On a drone's landing gear, a horizontal brace meets each leaning leg. We join them with a two-part clamp, and this is one of its halves; the other mirrors it across the plane of the two tubes.

Datum: where the tube axes cross. Both tubes are 35 mm across. The brace runs along +x, the leg at 77 degrees to it. The brace's end stops 23 mm from the leg's axis. It has a 5.5 mm cross hole, square to the plane of the tubes, 50 mm from the leg's axis.

The brace keeps the legs from spreading. It is pulled with about 450 N at rest and three times that in a hard landing. The leg has no holes and must get none. Outdoor use, 2000 a year.

A welded or cast node would need a bored fit on both tubes. A split clamp takes up their tolerance, and it goes on after the legs are in place. Glass-filled nylon is stiff enough, doesn't scratch the anodising, and 2000 a year pays for the mould.

The half shell has 4 mm walls round both tubes. It covers 84 mm of leg and the last 57 mm of brace. Its split face stands 0.3 mm off the middle, a gap of 0.6 mm, so the bolts grip the tubes before the halves meet. A tube 0.15 mm under size in grooves moulded 0.15 mm over takes up 0.3 mm of it; with the face only 0.1 mm off, the gap would be 0.2 mm, and the halves would meet with the leg still loose. Four M5 bolts sit in 4.2 mm ears, two close to the leg, where the grip matters most because the leg has no hole.

The brace's pull shouldn't rest on friction alone, so a boss at 50 mm takes an M5 bolt right through both halves and the brace. Every hole and groove opens along one direction, and the mould parts at the split face.

The part in build123d (millimetres):

```python
"""Tee left."""

import math
from build123d import *

def sin(degrees):
    return math.sin(math.radians(degrees))


def cos(degrees):
    return math.cos(math.radians(degrees))


def tan(degrees):
    return math.tan(math.radians(degrees))


ARM_ANGLE = 45
CLEAR = {3: 3.4, 4: 4.5, 5: 5.5, 6: 6.6, 8: 9, 10: 11}  # clearance holes
DRAFT = 1
LEG_D = 35
LEG_LEAN = 18.5
TEE_D, TEE_L, TEE_BRANCH, TEE_SPLIT, TEE_EAR_T, TEE_EAR_R = 43, 84, 80, 0.3, 4.2, 7  # split wide enough to grip an undersize tube
TEE_BOLT_X, TEE_BOLT_Y = (30, 70), 27.5
TEE_BOSS_X, TEE_BOSS_D, TEE_BOSS_Z = 50, 11, 22  # a bolt through each end of a brace
BASE = (Align.CENTER, Align.CENTER, Align.MIN)
SIDES = (1, -1)
FAR = 400  # longer than any moulding or casting


def span(xs, ys, mode=Mode.ADD):
    with Locations((sum(xs) / 2, sum(ys) / 2)):
        Rectangle(abs(xs[1] - xs[0]), abs(ys[1] - ys[0]), mode=mode)


def bore(plane, d, depth, mode=Mode.SUBTRACT):
    with Locations(plane):
        Cylinder(d / 2, depth, align=BASE, mode=mode)


TEE_ANGLE = math.degrees(math.acos(sin(LEG_LEAN) * cos(ARM_ANGLE)))
TEE_BOLTS = [(x, s * TEE_BOLT_Y) for s in SIDES for x in (TEE_BOLT_X[0] + s * TEE_BOLT_Y / tan(TEE_ANGLE), TEE_BOLT_X[1])]


def tee_grooves(d, leg, branch):
    with BuildPart() as tubes:
        with Locations(Plane((0, 0, 0), (0, 0, -1), (cos(TEE_ANGLE), sin(TEE_ANGLE), 0))):
            Cylinder(d / 2, leg)
        bore(Plane((0, 0, 0), (0, 0, -1), (1, 0, 0)), d - 0.1 * (d > LEG_D), branch, Mode.ADD)
    return tubes.part


with BuildPart() as tee:
    add(tee_grooves(TEE_D, TEE_L + 4, TEE_BRANCH + 4))
    with BuildSketch(Plane.XY.offset(TEE_SPLIT)):
        Rectangle(TEE_L, TEE_D + 4, rotation=TEE_ANGLE)
        span((0, TEE_BRANCH), (-TEE_D / 2 - 2, TEE_D / 2 + 2))
    extrude(amount=TEE_D, taper=DRAFT, mode=Mode.INTERSECT)
    with BuildSketch(Plane.XY.offset(TEE_SPLIT)):
        with Locations(((TEE_BOLT_X[1] + TEE_EAR_R) / 2, 0)):
            RectangleRounded(TEE_BOLT_X[1] + TEE_EAR_R, 2 * (TEE_BOLT_Y + TEE_EAR_R), TEE_EAR_R)
    extrude(amount=TEE_EAR_T, taper=2 * DRAFT)
    with BuildSketch(Plane.XY.offset(LEG_D / 2)):
        with Locations((TEE_BOSS_X, 0)):
            Circle(TEE_BOSS_D / 2)
    extrude(amount=TEE_BOSS_Z - LEG_D / 2, taper=3 * DRAFT)
    add(tee_grooves(LEG_D, FAR, FAR), mode=Mode.SUBTRACT)
    with Locations(*TEE_BOLTS, (TEE_BOSS_X, 0)):
        Hole(CLEAR[5] / 2)

result = tee.part
```
